A motor above a steered wheel drives a gear well below it, through a hollow pivot. This part links the two. All heights are measured down from the motor's face.

- Motor shaft: 8 mm across, ending at 35 mm, with a 2 × 2 × 14 mm key centred at 13 mm that stands 0.8 mm out.
- Driven gear: 40 teeth, module 1.25, 20°, profile shift 0.04, teeth from 59 to 68.5 mm, axis 33.02 mm away. Ratio 10:3.
- Lower support: a ball bearing with a 12.7 mm bore, from 69.9 to 77.9 mm. The motor is lowered in with this part on it, so the end must slide into the bearing.
- It passes a 20 mm bore between 35 and 54.5 mm. From 16 to 35 mm the bore is 26 mm; above 5 mm is a plate.
- 2.6 N m at stall, up to 5,700 rev/min. No play on the shaft.
- Greased, open to dust. 600 a year.

Ratio and mate fix 12 teeth. At that number the hob would undercut the roots, so the profile is shifted by 0.4. The tip becomes 18.5 mm and still passes the 20 mm bore. Stall puts 341 N on the teeth, which calls for hardened steel.

The blank is turned from 42CrMo4, reamed and hobbed. The shank is 12.67 mm, just under the tooth roots, so the hob runs out freely. The same diameter forms the foot, which slides into the bearing with 0.03 mm of play behind a 1 mm chamfer.

The 8 mm bore is 29 mm deep and stops on the motor shaft's end, which sets the height. At the top, a 10 mm neck takes a clamp collar 9 mm wide. One 2 mm slot, 15 mm long, serves as keyway and clamp slit, so the collar closes the neck on the shaft. Only the teeth are hardened; the neck must stay springy.

CAD program (CadQuery, mm):

```python
"""Drive pinion. It is drawn with z up from the lower end of its teeth, 69.1 mm below the motor's face.

The constants in _Z and _TOP are heights above the floor; the motor's face is at DECK_TOP.
"""

import math
import cadquery as cq

PLATE_T = 5
EDGE, LEAD_IN = 0.3, 0.5
FR8 = (12.7, 28.575, 7.94, 31.1, 1.57, 17.8)
PRESSURE_ANGLE, BACKLASH = 20, 0.08  # backlash is for each gear of a pair
MODULE = 1.25  # a metric hob, shifted out to the inch centres
PINION_TEETH = 12
PINION_SHIFT = 0.4
MOUNT_Z = 139.5
MOUNT_TOP = MOUNT_Z + PLATE_T
FLANGE_TOP, DECK_GAP = MOUNT_TOP + PLATE_T, 28
DECK_Z = FLANGE_TOP + DECK_GAP  # underside of the motor plate
DECK_TOP = DECK_Z + PLATE_T
MOTOR_SHAFT, MOTOR_SHAFT_L = 8, 35  # CIM shaft with a 2 mm key
SMALL_KEY = (2, 14, 1.2)
PINION_FOOT_Z, PINION_TEETH_Z, PINION_FACE, PINION_TOP = 104.6, 113.4, 12.7, 176.5
PINION_SHANK = FR8[0] - 0.03  # its foot slides in its bearing; 0.1 mm out of line costs the motor's shaft 35 N and 50 MPa
PINION_NECK_D, PINION_SLIT_L = 10, 15
PINION_BORE_L = PINION_TOP - (DECK_TOP - MOTOR_SHAFT_L)  # its flat floor stops on the shaft's end
COLLAR_W = 9


def polar(radius, angle):
    return radius * math.cos(angle), radius * math.sin(angle)


def tooth_half_angle(radius, teeth, module, shift, backlash):
    """Half the angle that an involute tooth fills at that radius."""
    alpha, pitch = math.radians(PRESSURE_ANGLE), module * teeth / 2
    there = math.acos(min(pitch * math.cos(alpha) / radius, 1))
    thickness = module * (math.pi / 2 + 2 * shift * math.tan(alpha)) - backlash
    return thickness / (2 * pitch) + math.tan(alpha) - alpha - math.tan(there) + there


def tip_d(teeth, shift):
    return MODULE * (teeth + 2 + 2 * shift)


def spur_gap(teeth, shift, z0, z1):
    """One involute tooth gap, about +x, from z0 to z1."""
    tip = tip_d(teeth, shift) / 2
    root, base = tip - 2.25 * MODULE, MODULE * teeth / 2 * math.cos(math.radians(PRESSURE_ANGLE))
    start, end = max(root, base), tip + 0.1
    angles = [(r, math.pi / teeth - tooth_half_angle(r, teeth, MODULE, shift, BACKLASH)) for r in (start, (start + end) / 2, end)]
    left, right = [[polar(r, side * a) for r, a in angles] for side in (1, -1)]
    gap = (
        cq.Workplane("XY", origin=(0, 0, z0))
        .moveTo(*left[0])
        .threePointArc(left[1], left[2])
        .lineTo(tip + 1, 0)
        .lineTo(*right[2])
        .threePointArc(right[1], right[0])
    )
    if root < base:
        gap = gap.lineTo(*polar(root, -angles[0][1])).lineTo(*polar(root, angles[0][1]))
    return gap.close().extrude(z1 - z0)


PINION_FOOT, PINION_L = PINION_FOOT_Z - PINION_TEETH_Z, PINION_TOP - PINION_TEETH_Z  # from the lower end of its teeth
SHANK_R, TIP_R, NECK_R = PINION_SHANK / 2, tip_d(PINION_TEETH, PINION_SHIFT) / 2, PINION_NECK_D / 2
PINION_OUTSIDE = [
    (SHANK_R - 1, PINION_FOOT),
    (SHANK_R, PINION_FOOT + 1),
    (SHANK_R, 0),
    (TIP_R - LEAD_IN, 0),
    (TIP_R, LEAD_IN),
    (TIP_R, PINION_FACE - EDGE),
    (TIP_R - EDGE, PINION_FACE),
    (SHANK_R, PINION_FACE),
    (SHANK_R, PINION_L - COLLAR_W),
    (NECK_R, PINION_L - COLLAR_W),
    (NECK_R, PINION_L - 0.2),
    (NECK_R - 0.2, PINION_L),
]

pinion = (
    cq.Workplane("XZ")
    .polyline([(0, PINION_FOOT), *PINION_OUTSIDE, (0, PINION_L)])
    .close()
    .revolve(360, (0, 0, 0), (0, 1, 0))
)

# one tooth is on +x
gap = spur_gap(PINION_TEETH, PINION_SHIFT, PINION_FOOT, PINION_L)
for i in range(PINION_TEETH):
    pinion = pinion.cut(gap.rotate((0, 0, 0), (0, 0, 1), (i + 0.5) * 360 / PINION_TEETH))

bore = cq.Workplane("XY", origin=(0, 0, PINION_L)).circle(MOTOR_SHAFT / 2).extrude(-PINION_BORE_L)
slit = (
    cq.Workplane("XY", origin=(0, 0, PINION_L))
    .rect(2 * PINION_SHANK, SMALL_KEY[0])
    .extrude(-PINION_SLIT_L)  # key slot and clamp slit in one
)

result = pinion.cut(bore).cut(slit)
```
